This part carries the 110 g head of a small dancing robot on its neck servo and turns it 60° to each side. Datum: centre of the servo horn's face, z up, y to the back, in mm.

- Horn: 20 across, four M2 threads on a 14 circle at 45° to the front, each in a boss 3 across and 1 high. Stall torque 1.5 N m.
- Head: two hollow sleeves run along y at x ±7.5, z 25. Their outside narrows from 4.9 at y -1 to 4.86 at y 1. The head's shells clamp a thickness of 2 there, centred on y = 0. The head's lower opening is 32.3 across, from z 12 upward.
- A fixed ring, bore 32.2, surrounds z 4 to 6.
- Two leads, each 1.9 thick, pass the horn side by side, 12.2 in front of the axis, and do not turn there. Higher up they lean onto the axis and twist as the head turns.

The robot gets knocked over, so expect blows to the head. The outside is seen. Indoor use; 5,000 a year.

The head must be held firmly while its leads stand still inside the part that turns. I make it a cup, 32 mm across and 17 high, with a wall of about 1.8 mm. At 5,000 a year it is moulded in PC-ABS and painted.

The 2.5 mm floor has four radial sockets, 3.05 wide and 3.35 long. Their flanks take the torque, 1.5 / (4 × 0.007) = 54 N each, and their length absorbs scatter in the bosses' circle. Screws only clamp.

An arc slot 3.4 wide, on a radius of 12.2, has the centres of its round ends 68° to each side. The 8° beyond the travel, and the ends' radius of 1.7, make room for the leads' width. It clears the horn's rim by 0.5 mm.

A cross plate, 2 mm thick at its holes, rises to z 31. The holes are 4.82 right through, a press on the sleeves of 0.08 in front and 0.04 behind. A fin behind stiffens the plate against knocks, and both run into the cup's wall. The front half stays open for the leads.

CAD program (CadQuery, mm):

```python
"""Neck. The head's leads stand still before the servo's nose; the floor's arc slot and the open front half of the cup turn round them."""

import math
import cadquery as cq

NECK_Z, HEAD_Z = 111, 157
WALL = 2
DRAFT = 1
RIB_DRAFT = 0.6
PLAY = 0.1
SLIP = 0.05
PRESS = 0.08
RUNNING = 0.3
CORNER = WALL / 2
NECK_D = 32
NECK_HIGH = 17
NECK_TURN, NECK_WAY, NECK_WAY_WIDE = 60, 12.2, 3.4  # degrees to each side; radius and width of the arc slot that the head's leads stand in
HORN_CIRCLE = 14
HORN_BOSS, HORN_BOSS_HIGH = 3, 1  # round each tapped hole of the horn; the four centre a link and carry its torque
FORK = 18.5  # the horn's face, from the servo's middle
THICK_SEAT = 21
SMALL = (4.6, 1.7, 2.4, 4.6, 7)
SLEEVE = 4.9
NECK_SCREWS = [(-7.5, -21), (7.5, -21)]


def slope(degrees):
    return math.tan(math.radians(degrees))


def polar(radius, degrees):
    return radius * math.cos(math.radians(degrees)), radius * math.sin(math.radians(degrees))


def lug(x, y, root, tip, wide):
    """A tab across y, 2 mm thick at its hole, for a shell screw to clamp."""
    growth = 2 * (tip - root) * slope(RIB_DRAFT)
    return (
        cq.Workplane("XY", origin=(x, y, root))
        .rect(wide + growth, 1.9 + growth)
        .extrude(tip - root, taper=RIB_DRAFT)
    )


NECK_LUG_HOLES = [(x, HEAD_Z - NECK_Z + z) for x, z in NECK_SCREWS]

top, wall, sweep = NECK_LUG_HOLES[0][1] + 6, NECK_D / 2 - WALL, NECK_TURN + 8
floor = THICK_SEAT - FORK

# the cup's outside, with the narrower round of the lugs above it
foot, head, edge = (NECK_D - 0.3) / 2, 25 / 2, 0.5
body = (
    cq.Workplane("XZ")
    .polyline([
        (0, 0),
        (foot - edge, 0),
        (foot + edge * slope(RIB_DRAFT), edge),
        (foot + NECK_HIGH * slope(RIB_DRAFT), NECK_HIGH),
        (head + (top - NECK_HIGH) * slope(RIB_DRAFT), NECK_HIGH),
        (head, top),
        (0, top),
    ])
    .close()
    .revolve(360, (0, 0), (0, 1))
    .rotate((0, 0, 0), (0, 0, 1), 45)
)

# the head's lug, and a fin behind it that takes a knock; both run into the cup's wall
deep = top - floor
pockets = (
    cq.Workplane(obj=cq.Solid.makeCone(wall, wall + deep * slope(DRAFT), deep, cq.Vector(0, 0, floor)))
    .cut(lug(0, 0, 1, top, NECK_D))
    .cut(lug(NECK_D / 4, 0, 1, top, NECK_D / 2).rotate((0, 0, 0), (0, 0, 1), 90))
    .edges("not >Z")
    .fillet(CORNER)
)

lug_holes = cq.Workplane("XZ").pushPoints(NECK_LUG_HOLES).circle((SLEEVE - PRESS) / 2).extrude(2, both=True)

horn = cq.Workplane("XY", origin=(0, 0, -1)).polarArray(HORN_CIRCLE / 2, 45, 360, 4)
screw_holes = horn.circle(SMALL[2] / 2).extrude(5)

# They point at the axis: their flanks centre a piece on a ring of bosses and carry its torque, and their length takes up the scatter of the pitch circle.
boss_seats = horn.slot2D(HORN_BOSS + SLIP + RUNNING, HORN_BOSS + SLIP).extrude(1 + HORN_BOSS_HIGH + PLAY)

inner, outer = NECK_WAY - NECK_WAY_WIDE / 2, NECK_WAY + NECK_WAY_WIDE / 2
way = (
    cq.Workplane("XY")
    .moveTo(*polar(outer, 270 - sweep))
    .threePointArc(polar(outer, 270), polar(outer, 270 + sweep))
    .tangentArcPoint(polar(inner, 270 + sweep), relative=False)
    .threePointArc(polar(inner, 270), polar(inner, 270 - sweep))
    .tangentArcPoint(polar(outer, 270 - sweep), relative=False)
    .close()
    .extrude(floor + CORNER)
)

result = body.cut(pockets).cut(lug_holes).cut(screw_holes).cut(boss_seats).cut(way)
```
